- Housing for a caster's swivel bearings, at each end of a wheelchair's rocker.
- Datum: the top of the caster fork, on the swivel axis.
- Two 6004 bearings (20 x 42 x 12) on a 20 mm stem: the lower one starts 5 mm up, the upper one ends 53 mm up.
- Their inner rings are kept 24 mm apart and clamped by a screw whose washer and head stand 7.4 mm above the upper bearing, under a press-in cap that reaches 5 mm into a 42 mm bore and is hollow to 2 mm above the housing's end.
- The rocker is a 12 mm plate, 28 to 40 mm up, with a 50.3 mm hole.
- Stalled at a kerb, each caster pushes back with 730 N, 112 mm below the datum, or with 1460 N if it meets the kerb alone.
- The fork turns without end; 5 mm of space below. Rain and dirt.
- 800 a year.

The push tips the stem between two close bearings: 730 x 159 / 36 = 3.2 kN on the lower one from the push alone, so both seats must be round and in line. One caster alone at the kerb doubles that to 6.4 kN, over the bearing's static rating of 5 kN. This can dent its tracks slightly. Handbooks allow up to twice the rating where a bearing turns slowly and needn't run quietly, so the size stays, but a swivel that feels notchy after such a stall needs new bearings. I turn the housing from S235, weld it into the rocker, and only then bore the seats, because welding would pull finished ones out of true.

Outside it is 50 mm, to enter the plate's hole, which leaves 4 mm of wall round the bearings. It is 54 mm high, starting level with the lower bearing and ending 6 mm above the upper one to take the cap.

Between the seats a 38 mm land holds the outer rings apart. It is 23.8 mm long against 24 between the inner rings, so the clamping screw can't pull its load through the balls. Chamfered mouths lead the bearings in. The lower bearing lies flush with the open end, where the housing keeps no rain or dirt off it, so I fit both with rubber seals (6004-2RS), which change neither their size nor their static rating. The seals leave less of the inner rings' faces free, and a 26 mm collar could rub on them. So I ask the designer of the stem, spacer and washer to make all three 24 mm across where they bear on those rings.

The part in build123d (millimetres):

```python
"""Barrel."""

import math
from functools import cache
from build123d import *

GRIP = 0.016
BEARING_6004 = (20, 42, 12)  # with rubber seals (2RS), since the lower one lies in the open end
SEAT_GAP = 0.2  # the spacer between the inner rings is so much longer than the land between the outer ones, so the screw doesn't pull through the balls
BARREL_D = 50
BARREL_HEIGHT = 54
BARREL_SEATS = (0, 36)


def closed(corners):
    """A face from corners that are each a point or the three points of an arc, joined by lines."""
    edges = []
    for this, following in zip(corners, corners[1:] + corners[:1]):
        if (this[-1] - following[0]).length < 1e-3:
            following[0] = this[-1]
        else:
            edges.append(Edge.make_line(this[-1], following[0]))
    face = Face(Wire(edges + [Edge.make_three_point_arc(*c) for c in corners if len(c) == 3]))
    return face if face.normal_at().Z > 0 else -face


def outline(*corners):
    """A polygon through (x, y) or (x, y, radius)."""
    points, rounded = [Vector(c[0], c[1]) for c in corners], []
    for k, (corner, point) in enumerate(zip(corners, points)):
        if len(corner) < 3:
            rounded.append([point])
            continue
        back, on = (points[k - 1] - point).normalized(), (points[(k + 1) % len(points)] - point).normalized()
        half = math.acos(back.dot(on)) / 2
        leg = corner[2] / math.tan(half)
        rounded.append([point + back * leg, point + (back + on).normalized() * corner[2] * (1 / math.sin(half) - 1), point + on * leg])
    return closed(rounded)


def turned(*profile, cuts=()):
    """A profile of (radius, z) revolved about z, less further cuts."""
    with BuildPart() as part:
        with BuildSketch(Plane.XZ):
            add(outline(*profile))
        revolve(axis=Axis.Z)
        for cut in cuts:
            add(cut, mode=Mode.SUBTRACT)
    return part.part


@cache
def make_barrel(allowance=0):
    """z = 0 is its lower end, 5 mm above the fork. Both seats are bored after it is welded into the rocker. With both casters stalled at a kerb, the lower bearing takes 3.5 kN of its 5."""
    r, bore_r, width, upper = BARREL_D / 2, (BEARING_6004[1] - GRIP) / 2, BEARING_6004[2], BARREL_SEATS[1] - SEAT_GAP
    seat, mouth, land = bore_r - allowance, bore_r + 0.5, bore_r - 2
    return turned((mouth, 0), (r - 1, 0), (r, 1), (r, BARREL_HEIGHT - 1), (r - 1, BARREL_HEIGHT), (mouth, BARREL_HEIGHT), (seat, BARREL_HEIGHT - mouth + seat), (seat, upper), (land, upper), (land, width), (seat, width), (seat, mouth - seat))


result = make_barrel()
```
